Background: the side wheels of a pool robot are black. The brand wants a coloured trim on each, in a colour that can change by market.

Requirements, from the wheel's axis and the floor of the recess in its outer face:
- The recess is 67.9 mm across and 2 mm deep. The trim must finish flush.
- A five-pointed star stands in the recess, flush with the wheel at its tips and dished toward the middle, and must show through. Its blunt tips lie at 28.6 mm radius and are 12 mm wide before rounding; its inner corners lie at 17.4 mm. All corners are rounded by 4.2 mm.
- Midway between the points, five windows pass through the floor, from 31.05 to 33.65 mm radius and 6.4 mm wide.
- Behind each window, two ribs at 33.65 mm radius end 7 mm below the floor and can serve as a catch.
- It is fitted once, by hand and without tools, and must survive knocks against pool walls, sun and chlorine.
- Yearly need: 60,000.

Because the colour changes and the wheel doesn't, the trim is its own ABS moulding, of a grade stabilised against sunlight, because plain ABS fades and turns brittle outdoors: a 2 mm disc, 67 mm across, with a star-shaped window 0.2 mm larger all round than the star.

It holds by five hooks that drop through the windows. Each is 5.8 mm wide at the root and 1.4 mm thick, and its barb starts 7.1 mm down, so it clears the ribs by 0.1 mm and then catches about 0.5 mm behind them. To get there the hook bends in by 0.55 mm: 1.5 x 1.4 x 0.55 / 7.1² = 2.3 % strain. That's high for ABS, but it happens once. The sloped nose does the bending as the disc is pushed home.

The hooks sit at the very edge of the disc, so blades of the mould's cavity can reach down past the rim and form the barbs without slides.

CAD program (FreeCAD, mm):

```python
"""Wheel face."""

from math import cos, radians, sin, tan

import FreeCAD as App
import Part
from FreeCAD import Vector

FACE_D = 67
FACE_T = 2
STAR_TIP = 28.6
STAR_ROOT = 17.4
STAR_POINTS = 5
HOOK_DEPTH = 7

ORIGIN = Vector(0, 0, 0)
UP = Vector(0, 0, 1)


def polar(radius, angle):
    return Vector(radius * cos(radians(angle)), radius * sin(radians(angle)), 0)


def turned(point, angle):
    return App.Rotation(UP, angle).multVec(point)


def outline(*corners):
    """A closed outline of lines."""
    return Part.Face(Part.makePolygon([*corners, corners[0]]))


def star(grow=0, rounding=4.2):
    """The star with rounded corners, its outline moved outward by grow."""
    corners = []
    for k in range(STAR_POINTS):
        corners += [turned(p, 90 + k * 360 / STAR_POINTS) for p in (Vector(STAR_TIP, -6, 0), Vector(STAR_TIP, 6, 0), polar(STAR_ROOT, 180 / STAR_POINTS))]

    arcs = []
    for i, corner in enumerate(corners):
        back = (corners[i - 1] - corner).normalize()
        ahead = (corners[(i + 1) % len(corners)] - corner).normalize()
        inward = (back + ahead).normalize()
        half = back.getAngle(ahead) / 2
        centre = corner + inward * (rounding / sin(half))
        # every third corner is a root, where the arc is hollow
        radius = rounding - grow if i % 3 == 2 else rounding + grow
        directions = [corner + d * (rounding / tan(half)) - centre for d in (back, ahead)]
        start, end = [centre + d * (radius / rounding) for d in directions]
        arcs.append((start, centre - inward * radius, end))

    edges = []
    for i, (start, middle, end) in enumerate(arcs):
        edges.append(Part.Arc(start, middle, end).toShape())
        edges.append(Part.LineSegment(end, arcs[(i + 1) % len(arcs)][0]).toShape())
    return Part.Face(Part.Wire(edges))


HOOK_TURNS = [90 + (k + 0.5) * 360 / STAR_POINTS for k in range(STAR_POINTS)]


def hook_sector():
    """A block about the x axis, its sides narrowing downward by 3 degrees."""
    x, depth = FACE_D / 2 - 4, HOOK_DEPTH + 3
    tip = 2.9 - depth * tan(radians(3))
    side = outline(Vector(x, -2.9, 0), Vector(x, 2.9, 0), Vector(x, tip, -depth), Vector(x, -tip, -depth))
    return side.extrude(Vector(7, 0, 0))


r, low = FACE_D / 2, -HOOK_DEPTH - 0.1
disc = Part.makeCone(r, r - FACE_T * tan(radians(3)), FACE_T)
disc = disc.cut(star(0.2).extrude(Vector(0, 0, FACE_T)))

profile = outline(*(Vector(x, 0, z) for x, z in ((r - 1.4, 0), (r, 0), (r + 0.1, low), (r + 0.7, low), (r + 0.7, low - 0.5), (r - 0.4, low - 2), (r - 1.05, low - 2))))
hook = profile.rotated(ORIGIN, UP, -10).revolve(ORIGIN, UP, 20).common(hook_sector())

result = disc.fuse([hook.rotated(ORIGIN, UP, angle) for angle in HOOK_TURNS]).removeSplitter()
Part.show(result)
```
